Please design the power button for a small quadcopter. It must sit flush with the top shell, spring back by itself and work a switch well below it.

Coordinates are in mm, with x = 0 on the centre plane, y rearward, z from the ground. The shell has a round opening of 8.6 at (0, -11.8), which continues rearward as a 4.6 wide slot to y = -5.8. The shell's outer face there is at about z = 44.8. Behind the slot, a 3.4 post hangs from the shell at (0, 1.5). It ends at z = 42.6 and carries a pin 1.4 in diameter and 1.2 long.

The switch's plunger is at (0, -13.5), with its top at z = 34.5 and 0.25 of travel. It must not be pressed at rest. A finger presses it a few times a day. The product is cheap, so every extra piece counts.

One ABS moulding can be button, spring and push rod together. The disc is 7.2 mm across and 1.4 mm thick with its top at z = 44.8, which leaves 0.7 mm all round to tilt without rubbing.

The shell closes over the space behind the slot, so the spring arm has to run underneath. A short step takes it down to a strip 1.2 mm thick and 3.4 mm wide that ends on the post. A 1.45 mm hole drops over the 1.4 mm pin and is glued there.

The rod under the disc stands over the switch, not under the disc's centre. It starts at 1.8 mm, tapers for the mould, and ends at z = 34.8. That leaves 0.3 mm free, so the full stroke is 0.3 + 0.25 = 0.55 mm, about 2.4° of bending at the arm. The power sign is sunk 0.3 mm into the disc.

CAD program (FreeCAD, mm):

```python
"""Button."""

import math
import FreeCAD as App
import Part
from FreeCAD import Vector

WALL = 1.2
DRAFT = 1
BUTTON_Y = -11.8
BUTTON_D = 7.2
BUTTON_NECK = 3.2
BUTTON_ROOT = -6
BUTTON_TOP = 44.8
BUTTON_SEAT = 42.6
BUTTON_ANCHOR = 1.5
BOARD_Z = 32
BOARD_THICK = 1
SWITCH_Y = -13.5
SWITCH_HIGH = 1.5
SWITCH_GAP = 0.3
BOARD_TOP = BOARD_Z + BOARD_THICK


def line(a, b):
    return Part.LineSegment(Vector(*a), Vector(*b)).toShape()


def arc(a, b, c):
    return Part.Arc(Vector(*a), Vector(*b), Vector(*c)).toShape()


def slot(y0, y1, wide):
    r = wide / 2
    return Part.Face(Part.Wire([
        arc((r, y1), (0, y1 + r), (-r, y1)),
        line((-r, y1), (-r, y0)),
        arc((-r, y0), (0, y0 - r), (r, y0)),
        line((r, y0), (r, y1)),
    ]))


def prism(face, z0, z1):
    """The outline at z0, drawn to z1."""
    return face.translated(Vector(0, 0, z0)).extrude(Vector(0, 0, z1 - z0))


def button_plan():
    r = BUTTON_D / 2
    x = BUTTON_NECK / 2
    y = BUTTON_Y + math.sqrt(r**2 - x**2)
    return Part.Face(Part.Wire([
        arc((-x, y), (0, BUTTON_Y - r), (x, y)),
        line((x, y), (x, BUTTON_ROOT)),
        line((x, BUTTON_ROOT), (-x, BUTTON_ROOT)),
        line((-x, BUTTON_ROOT), (-x, y)),
    ]))


def open_ring(outer, inner, x):
    """A ring around the button's centre, open between -x and x at the bottom."""
    y_out = BUTTON_Y - math.sqrt(outer**2 - x**2)
    y_in = BUTTON_Y - math.sqrt(inner**2 - x**2)
    return Part.Face(Part.Wire([
        arc((x, y_out), (0, BUTTON_Y + outer), (-x, y_out)),
        line((-x, y_out), (-x, y_in)),
        arc((-x, y_in), (0, BUTTON_Y + inner), (x, y_in)),
        line((x, y_in), (x, y_out)),
    ]))


def make_button():
    """Flush with the top, on a springy arm."""
    sign = [open_ring(2.7, 2.1, 1.2), slot(BUTTON_Y - 2.4, BUTTON_Y + 0.6, 0.6)]

    cap = prism(button_plan(), BUTTON_TOP - 1.4, BUTTON_TOP)
    root = Part.makeBox(
        BUTTON_NECK, 1.6, BUTTON_TOP - 1 - (BUTTON_SEAT - WALL),
        Vector(-BUTTON_NECK / 2, BUTTON_ROOT - 1.6, BUTTON_SEAT - WALL))
    arm = prism(slot(BUTTON_ROOT, BUTTON_ANCHOR, BUTTON_NECK + 0.2), BUTTON_SEAT - WALL, BUTTON_SEAT)
    arm = arm.common(Part.makeBox(
        6, 10 - (BUTTON_ROOT - 1.6), WALL + 2,
        Vector(-3, BUTTON_ROOT - 1.6, BUTTON_SEAT - WALL - 1)))

    long = BUTTON_TOP - 1.4 - (BOARD_TOP + SWITCH_HIGH + SWITCH_GAP)
    post = Part.makeCone(
        0.9, 0.9 - long * math.tan(math.radians(DRAFT)), long,
        Vector(0, SWITCH_Y, BUTTON_TOP - 1.4), Vector(0, 0, -1))

    button = cap.multiFuse([root, arm, post]).removeSplitter()
    button = button.cut(Part.makeCylinder(
        1.45 / 2, WALL + 2, Vector(0, BUTTON_ANCHOR, BUTTON_SEAT - WALL - 1)))
    for groove in sign:
        button = button.cut(prism(groove, BUTTON_TOP - 0.3, BUTTON_TOP + 1))
    return button


result = make_button()
Part.show(result)
```
